Two folding blades of a spraying drone's propeller are held between a hub below and this part above. From the shaft's axis, the blades pivot at 30 mm to either side, each on a 10 mm steel sleeve that an M6 screw and nut clamp against this part. Around each sleeve a spring washer 20 mm across presses up on it. Between the blades the hub has a solid block, fastened through this part by four M3 screws in an 18 mm square. At 4,200 rpm each blade pulls outward with 2.6 kN, and half of that comes up here. It meets rain, dust and farm chemicals, and 1,800 a year are wanted.

A flat part does this job: each blade's 1.3 kN share runs straight across it to the other blade's. It is laser-cut from 3 mm 6061 sheet, and its smallest hole, 3.2 mm, is still wider than the sheet is thick.

The outline is a slot 86 mm long and 26 mm wide. That covers the 20 mm spring washers with 3 mm to spare all round, and leaves 13 mm from each pivot to the edge. The M6 holes are only 6.1 mm, so the pivots stay in place.

There is a 16 mm hole in the middle, and this is the weakest section: 10 × 3 mm remain, so 1.3 kN gives 43 MPa. Across a pivot hole it is 1,300 N / (19.9 × 3 mm²) = 22 MPa. The alloy yields at 240 MPa.

CAD program (FreeCAD, mm):

```python
"""Propeller plate."""

import FreeCAD as App
import Part
from FreeCAD import Vector

CLEAR = {3: 3.2, 4: 4.2, 5: 5.3, 6: 6.1}  # close clearance holes
SHAFT_HEAD = 16
BLADE_BOLT_X = 30
PROP_SCREWS = 18
HUB_W = 26
TOP_T = 3


def grid(along, across):
    return [(sx * along / 2, sy * across / 2) for sx in (-1, 1) for sy in (-1, 1)]


PIVOT_PLACES = [(s * BLADE_BOLT_X, 0) for s in (-1, 1)]


def prop_outline():
    x, r = BLADE_BOLT_X, HUB_W / 2
    edges = [
        Part.LineSegment(Vector(-x, -r, 0), Vector(x, -r, 0)).toShape(),
        Part.Arc(Vector(x, -r, 0), Vector(x + r, 0, 0), Vector(x, r, 0)).toShape(),
        Part.LineSegment(Vector(x, r, 0), Vector(-x, r, 0)).toShape(),
        Part.Arc(Vector(-x, r, 0), Vector(-x - r, 0, 0), Vector(-x, -r, 0)).toShape(),
    ]
    return Part.Face(Part.Wire(edges))


def hole(diameter, x, y):
    return Part.makeCylinder(diameter / 2, TOP_T + 2, Vector(x, y, -1))


plate = prop_outline().extrude(Vector(0, 0, TOP_T))

holes = [hole(CLEAR[3], x, y) for x, y in grid(PROP_SCREWS, PROP_SCREWS)]
holes.append(hole(SHAFT_HEAD, 0, 0))
holes += [hole(CLEAR[6], x, y) for x, y in PIVOT_PLACES]

result = plate.cut(holes)
Part.show(result)
```
